- Barrel of a water cannon's rotary joint, round a spindle; either turns. 120 a year.
- Datum: spindle axis, z = 0 at the open mouth; the worm lies at 90 degrees.
- Bearing seats: 120 mm at z 4 to 17, sliding; 110 mm at 92 to 105, pressed.
- A ring closes the end at z 123: 109.9 mm spigot, 138 mm flange, six M6 on 124 mm.
- Water pulls ring and barrel off the spindle with 5.3 kN.
- A 114 mm worm wheel sits inside at z 57, and on it a 111 mm stop ring at z 67 to 75.
- Worm axis: 66 mm out, z 57. Two 32 mm bearings, outer faces 65.9 mm each way; a 44 × 48 mm cap at one end and a gear case at the other, four M5 each at ±15, ±17.
- Into the side: M12 sensor (-59 degrees, z 40); M6 grease nipples (-36, z 42 and 87); M10 plug (-83, z 57); M10 stop screw (180, z 71), seated 71 mm out.
- Spray and heat.

A barrel with a cross tunnel would waste most of a billet, and 120 a year don't pay for a die. Sand-cast A356 on a core suits both shape and number.

The barrel is 128 mm outside and 115 mm inside. That clears the worm wheel by 0.5 mm and leaves a 6.5 mm wall. A 138 mm band at the closed end gives the M6 holes 4 mm of metal on each side.

The thrust goes through a shoulder of 104 mm bore under the pressed bearing: 5,300 N on 1,009 mm² is 5.3 MPa. The lower seat is 0.02 mm over size and the upper 0.02 mm under, as their fits ask.

The worm's bosses taper 1.3 degrees, from 47 × 51 mm at the middle to the cap's 44 × 48 at the ends. The stop screw has its own tapered boss. Fillets of 2 to 2.5 mm ease the metal's flow. Bearing seats are bored on the lathe, and the worm's tunnel on the mill.

The part in CadQuery (millimetres):

```python
"""Swivel housing."""

import math
import cadquery as cq

BOTH = (1, -1)
SNUG = 0.02  # a pressed ring's seat is under size (N7)
EASY = 0.02  # a sliding ring's seat is over size (H7)
BARREL_D, BAND_D, BAND_FROM, BARREL_LONG, LIP_D, LIP_LONG = 128, 138, 75, 123, 132, 26
RING_PCD = 124
RING_BOLTS = 6
LOWER_BEARING, UPPER_BEARING, LOWER_AT, UPPER_AT = (95, 120, 13), (85, 110, 13), 4, 92  # 61819, and the angular-contact 71817
WORM_Z = 57
WORM_OFF = 66
WORM_BOSS = (44, 48)
WORM_HALF = 66
WORM_WHEEL_WIDE = 20
WORM_BEARING = (15, 32, 9)  # 6002
WORM_SEAT = WORM_BEARING[1] + EASY
WORM_SCREWS = [(u, v) for u in (-15, 15) for v in (-17, 17)]
SENSOR_Z = 40
SENSOR_ANGLE = -59
GREASE_ANGLE, NIPPLES = -36, [(BAND_D, 87), (BARREL_D, 42)]  # one feeds the upper bearing, the other the worm; the lower bearing is sealed
PLUG_ANGLE, PLUG_D = -83, 10  # at the worm wheel's height; taken out, it lets the old grease go
STOP_RING_AT = WORM_Z + WORM_WHEEL_WIDE / 2
STOP_RING_THICK = 8
STOP_ANGLE, STOP_SCREW, STOP_SEAT, STOP_Z = 180, 10, 71, STOP_RING_AT + STOP_RING_THICK / 2


def half_section(*corners):
    """Half of a turned piece, from corners (diameter, z)."""
    return cq.Workplane("XZ").polyline([(d / 2, z) for d, z in corners]).close()


def polar(radius, angle):
    return radius * math.cos(math.radians(angle)), radius * math.sin(math.radians(angle))


def radial(angle, radius, z):
    return cq.Workplane(cq.Plane(origin=(*polar(radius, angle), z), xDir=(0, 0, 1), normal=(*polar(1, angle), 0)))


def barrel_skin():
    """The swivel housing as cast."""
    barrel = cq.Workplane("XY").circle(BARREL_D / 2).extrude(BARREL_LONG).rotate((0, 0, 0), (0, 0, 1), -90)
    root = cq.Sketch().rect(WORM_BOSS[0] + 3, WORM_BOSS[1] + 3).vertices().fillet(7)
    boss = cq.Workplane("YZ", origin=(0, WORM_OFF, WORM_Z)).placeSketch(root).extrude(WORM_HALF, taper=1.3)
    skin = (
        barrel.union(boss)
        .union(boss.mirror("YZ"))
        .edges()
        .filter(lambda e: e.Center().y > 20
                and all(abs(math.hypot(e.positionAt(u).x, e.positionAt(u).y) - BARREL_D / 2) < 0.01 for u in (0, 0.5, 1)))
        .fillet(2.5)
    )
    turned = half_section((0, 0), (LIP_D, 0), (LIP_D, LIP_LONG), (BARREL_D - 4, LIP_LONG + 6), (BARREL_D - 10, BAND_FROM - 5), (BAND_D, BAND_FROM + 5),
                          (BAND_D, BARREL_LONG), (0, BARREL_LONG)).revolve(360, (0, 0, 0), (0, 1, 0))
    # the stop screw's boss
    stop_boss = radial(STOP_ANGLE, STOP_SEAT - 13, STOP_Z).circle(25 / 2).extrude(13, taper=4)
    return (
        skin.union(turned)
        .union(stop_boss)
        .edges(cq.selectors.BoxSelector((1 - STOP_SEAT, -14, STOP_Z - 14), (11 - STOP_SEAT, 14, STOP_Z + 14), boundingbox=True))
        .fillet(2)
    )


def barrel_section():
    """The room inside the housing's bore."""
    lower, upper, wide = LOWER_BEARING[1] + EASY, UPPER_BEARING[1] - SNUG, LOWER_BEARING[2]
    return half_section((0, 0), (lower + 1, 0), (lower, 0.5), (lower, LOWER_AT + wide), (115, LOWER_AT + wide), (115, UPPER_AT - 10), (104, UPPER_AT - 8), (104, UPPER_AT),
                        (upper, UPPER_AT), (upper, BARREL_LONG - 0.5), (upper + 1, BARREL_LONG), (0, BARREL_LONG))


housing = barrel_skin().cut(barrel_section().revolve(360, (0, 0, 0), (0, 1, 0)))
housing = housing.cut(cq.Workplane("YZ", origin=(0, WORM_OFF, WORM_Z)).circle(WORM_SEAT / 2).extrude(WORM_HALF, both=True))
for way in BOTH:
    end = cq.Workplane("YZ", origin=(way * WORM_HALF, WORM_OFF, WORM_Z))
    housing = housing.cut(end.pushPoints(WORM_SCREWS).circle(5 / 2).extrude(-way * 16))
housing = housing.cut(
    cq.Workplane("XY", origin=(0, 0, BARREL_LONG)).polarArray(RING_PCD / 2, 0, 360, RING_BOLTS).circle(6 / 2).extrude(-18)
)
housing = housing.cut(radial(SENSOR_ANGLE, BARREL_D / 2, SENSOR_Z).circle(12 / 2).extrude(-12))
for d, z in NIPPLES:
    housing = housing.cut(radial(GREASE_ANGLE, d / 2, z).circle(6 / 2).extrude(-19))
housing = housing.cut(radial(PLUG_ANGLE, BARREL_D / 2, WORM_Z).circle(PLUG_D / 2).extrude(-12))
housing = housing.cut(radial(STOP_ANGLE, STOP_SEAT, STOP_Z).circle(STOP_SCREW / 2).extrude(-16))

result = housing
```
